This panel stands upright in a robot's moving control box and carries 11 kg of electrical and air gear on both faces. The datum is the middle of its front face at floor level. The floor has M6 threads 22 mm behind that face, at x -330, -150, 160 and 330. A motor 100 mm square passes through, its axis 60 mm up at x 0. Two 80 mm fans sit behind at x ±330, 244 mm up. Three cover posts need M5 screws: at x ±420, 74 and 94 mm up, and at x ±10, 327 mm up. The covers leave ±469 mm of width up to 285 mm, ±424 at 321 and ±395 at 376, and lift 3 mm for removal. Some gear runs at 200 V, so the panel must be earthed. A steel tray of 5 kg shuts that gear in on the front: its underside is 117 mm up, and six M4 screws from the rear hold it, 131 mm up at x -355, -170, -70, 70, 140 and 295. Stops reach 32 m/s². Yearly number: 120.

Gear on both faces calls for threads rather than nuts. Steel 4 mm thick gives M4 screws a full diameter of thread, so most units can be changed from their own side. The panel is 868 mm wide and 364 mm high, with its upper corners cut off to follow the covers' shoulders.

A flange folded to the rear, 34 mm deep overall, takes the four floor screws and stiffens the lower edge. A stop pushes gear and tray with (11 + 5) × 32 = 510 N, in the panel's own plane, where it is stiff.

The motor passes through a cut-out 116 mm wide, which is also cut through the flange. Seven slots of 7 mm at each fan let air through. Four 60 mm holes take cables in grommets. The lower corners are notched so that the covers can lift.

Laser and press brake make it from one blank. Zinc plating leaves bare metal for the earth stud.

The part in CadQuery (millimetres):

```python
"""Box panel. The middle of its front face at floor level is at x 0, y 158, z 601; y runs to the rear, z up."""

import math
import cadquery as cq

CLEAR = {3: 3.4, 4: 4.5, 5: 5.5, 6: 6.6, 8: 9, 10: 11, 12: 13.5}
EARTH_STUD = (5, 12)


def grid(first, second):
    return [(a, b) for a in first for b in second]


def about(middle, half):
    return middle - half, middle + half


def row(span, pitch):
    """Even steps, centred in the span."""
    count = int((span[1] - span[0] - 20) // pitch) + 1
    return [sum(span) / 2 + (k - (count - 1) / 2) * pitch for k in range(count)]


BOX_HALF = 472
BOX_SEAM = 158
BOX_Z = (594, 980)
CATCH_Z = 685
POST_WIDE = 40
POST_SCREWS = grid((-10, 10), [-52])
FLOOR_HALF = 370
FLOOR_Z = (595, 601)
PANEL_EARTH_AT = (-10, 860)
PANEL, PANEL_HALF, PANEL_TOP, PANEL_FLANGE = 4, 434, 965, 192
PANEL_SCREWS, PANEL_WAYS, PANEL_WAY_D = grid((-330, -150, 160, 330), [180]), [(0, 776), (300, 680), (185, 776), (-110, 660)], 60
GEAR_TRAY_Z = 718
GEAR_TRAY_SCREWS = grid((-355, -170, -70, 70, 140, 295), [732])
RECEIVER_AT = (126, 880)
RECEIVER_SCREWS = grid((-96, 96), (-30, 30))
FANS, FAN, FAN_SCREWS = grid((-330, 330), [845]), (80, 25), grid((-35.75, 35.75), (-35.75, 35.75))
GRILLE = row(about(0, 40), 10)
GRILLE_SLOT = 7
BOARD_AT = (-150, 850)
BOARD_HOLES = grid((-75, 75), (-45, 45))
EAR = 14
FRONT_GEAR = {"Servo amplifier": (grid((-250, -165, -80), [850]), (70, 135, 150)), "Braking resistor": ([(255, 850)], (40, 135, 30)),
              "Power supply": ([(95, 850)], (97, 129, 40)), "Terminal block": ([(185, 880)], (50, 50, 72))}
REAR_GEAR = {"Motion controller": ([(-260, 690)], (120, 100, 60)), "Valve manifold": ([(370, 750)], (60, 70, 110)), "Vacuum generator": ([(225, 688)], (60, 80, 150))}

low, rear = FLOOR_Z[1], BOX_SEAM + PANEL


def block(x, y, z):
    return cq.Workplane("XY", origin=(min(x), min(y), min(z))).box(abs(x[1] - x[0]), abs(y[1] - y[0]), abs(z[1] - z[0]), centered=False)


def opening(x, y, z, radius):
    """A cutter through the sheet with rounded corners."""
    return block(x, y, z).edges("|Y").fillet(radius)


def drill(places, d):
    """Cutters for holes through the upright sheet, at (x, z)."""
    return cq.Workplane("XZ", origin=(0, rear, 0)).pushPoints(places).circle(d / 2).extrude(PANEL)


def shifted(middles, points):
    return [(a + u, b + v) for a, b in middles for u, v in points]


def ears(gear):
    return [(a, b + side * (size[1] + EAR) / 2) for places, size in gear.values() for a, b in places for side in (-1, 1)]


def post_screws():
    sides = [(side * (BOX_HALF + v), CATCH_Z + u) for side in (-1, 1) for u, v in POST_SCREWS]
    return sides + [(u, BOX_Z[1] + v) for u, v in POST_SCREWS]


# folded sheet, with its flange to the rear along the floor
bend = 2 * PANEL
panel = (
    cq.Workplane("YZ")
    .moveTo(BOX_SEAM, PANEL_TOP)
    .lineTo(BOX_SEAM, low + bend)
    .tangentArcPoint((BOX_SEAM + bend, low), relative=False)
    .lineTo(PANEL_FLANGE, low)
    .lineTo(PANEL_FLANGE, low + PANEL)
    .lineTo(BOX_SEAM + bend, low + PANEL)
    .tangentArcPoint((rear, low + bend), relative=False)
    .lineTo(rear, PANEL_TOP)
    .close()
    .extrude(PANEL_HALF, both=True)
)

for side in (-1, 1):
    corner = [(side * PANEL_HALF, PANEL_TOP - 68), (side * PANEL_HALF, PANEL_TOP), (side * (PANEL_HALF - 40), PANEL_TOP)]
    panel = panel.cut(cq.Workplane("XZ", origin=(0, rear, 0)).polyline(corner).close().extrude(PANEL))
    panel = panel.cut(block((side * FLOOR_HALF, side * PANEL_HALF), (BOX_SEAM, PANEL_FLANGE), (low, low + 12)))  # room for a cover to be lifted

panel = panel.cut(opening(about(0, 58), (BOX_SEAM, PANEL_FLANGE), (low - 10, GEAR_TRAY_Z - 2), 8))  # for the traverse motor
panel = panel.cut(opening(about(0, POST_WIDE / 2 + 3), (BOX_SEAM, rear), about(PANEL_TOP, 9), 2))  # for the top post's head

# slots within each fan's throat
for a, b in FANS:
    for x in GRILLE:
        half = int(math.sqrt((FAN[0] / 2 - 2) ** 2 - x ** 2))
        panel = panel.cut(opening(about(a + x, GRILLE_SLOT / 2), (BOX_SEAM, rear), about(b, half), 3))

for places, d in [
    ([PANEL_EARTH_AT], EARTH_STUD[0]),
    (PANEL_WAYS, PANEL_WAY_D),
    (ears(FRONT_GEAR) + ears(REAR_GEAR) + shifted(FANS, FAN_SCREWS), 4),
    (GEAR_TRAY_SCREWS, CLEAR[4]),
    (shifted([RECEIVER_AT], RECEIVER_SCREWS), CLEAR[6]),
    (shifted([BOARD_AT], BOARD_HOLES), 3),
    (post_screws(), CLEAR[5]),
]:
    panel = panel.cut(drill(places, d))

panel = panel.cut(cq.Workplane("XY", origin=(0, 0, low)).pushPoints(PANEL_SCREWS).circle(CLEAR[6] / 2).extrude(PANEL))

result = panel
```
